Design the floor of a small desk automaton's box, 80 mm long and 56 mm deep, which carries 130 g on four 6 mm pads at its corners. With x from the left face and y from the middle to the rear, it takes 4 mm thick wall tabs at the middle of three edges (20 mm wide in front, 19.7 mm at the rear on a removable cover, 10 mm at the left), a 12 × 3 mm plate tenon centred at x = 61, y = -12, and a flush 4 mm cell hatch of 68 × 13 mm centred at x = 40, y = 13.5, with an 18 mm wide lobe that reaches forward to y = -6 and corners of radius 3. The right wall, part of the same cover, slides over it without a tab, the room is dry in winter and damp in summer, and 400 are needed a year.

The floor must join three walls and a plate and still let the cell out. I cut it by laser from 4 mm walnut, flush with the hatch and as deep as the tabs, so every joint is a plain through-cut.

The notches are 20.2 and 10.2 mm wide. That leaves 0.2 mm for glue at the front and left, and 0.5 mm at the rear, where the cover has to slide. The tenon slot is 3.2 × 12.2 mm.

The hatch opening is 0.5 mm longer and wider than the hatch, for swelling. It leaves 5.75 mm of wood at each end and 3.75 mm to the rear notch. The grain runs along the 80 mm, so the long bridges beside the opening are not short-grained. The outer edges and corners are routed to a radius of 1 mm.

The model, in OpenSCAD:

```openscad
// Bottom.

$fn = 96;

BOX_W = 80;
BOX_D = 56;
WALL = 4;
EDGE_R = 1;
LONG_TAB = 20;
END_TAB = 10;
FIT = 0.2;
PLATE_X = 59.5;
PLATE_T = 3;
PLATE_TENON_W = 12;
PLATE_TENON_Y = -12;
CELL_Y = 13.5;
FINGER_L = 18;
FINGER_W = 13;
HATCH_L = 68;
HATCH_W = 13;
HATCH_R = 3;
HATCH_PLAY = 0.5;
eps = 0.01;

module rounded_rectangle(length, width, r) {
    offset(r = r)
        square([length - 2 * r, width - 2 * r], center = true);
}

// A round post with a rounded top edge.
module eased_post() {
    rotate_extrude() {
        square([EDGE_R, WALL - EDGE_R]);
        intersection() {
            translate([0, WALL - EDGE_R]) circle(EDGE_R);
            square([EDGE_R, WALL]);
        }
    }
}

// A wall-thick board whose outer edges are rounded.
module eased_board(length, width) {
    hull()
        for (x = [-1, 1], y = [-1, 1])
            translate([x * (length / 2 - EDGE_R), y * (width / 2 - EDGE_R), 0])
                eased_post();
}

// Notches for the tabs of the front, rear and left wall.
module deck_notches() {
    for (y = [-BOX_D / 2, BOX_D / 2])
        translate([0, y])
            square([LONG_TAB + FIT, 2 * WALL], center = true);
    translate([-BOX_W / 2, 0])
        square([2 * WALL, END_TAB + FIT], center = true);
}

// Seen from beneath; its lobe covers the finger room.
module hatch_outline(play = 0) {
    rounded_rectangle(HATCH_L + play, HATCH_W + play, HATCH_R);
    translate([0, HATCH_W / 2])
        rounded_rectangle(FINGER_L + play, 2 * FINGER_W + play, HATCH_R);
}

// Seen from beneath and from the board's middle, so that its x is the box's x less 40,
// and its y is the box's -y.
module bottom_cutouts() {
    deck_notches();
    translate([0, -CELL_Y])
        hatch_outline(HATCH_PLAY);
    translate([PLATE_X + PLATE_T / 2 - BOX_W / 2, -PLATE_TENON_Y])
        square([PLATE_T + FIT, PLATE_TENON_W + FIT], center = true);
}

module bottom() {
    difference() {
        eased_board(BOX_W, BOX_D);
        translate([0, 0, -eps])
            linear_extrude(height = WALL + 2 * eps)
                bottom_cutouts();
    }
}

bottom();
```
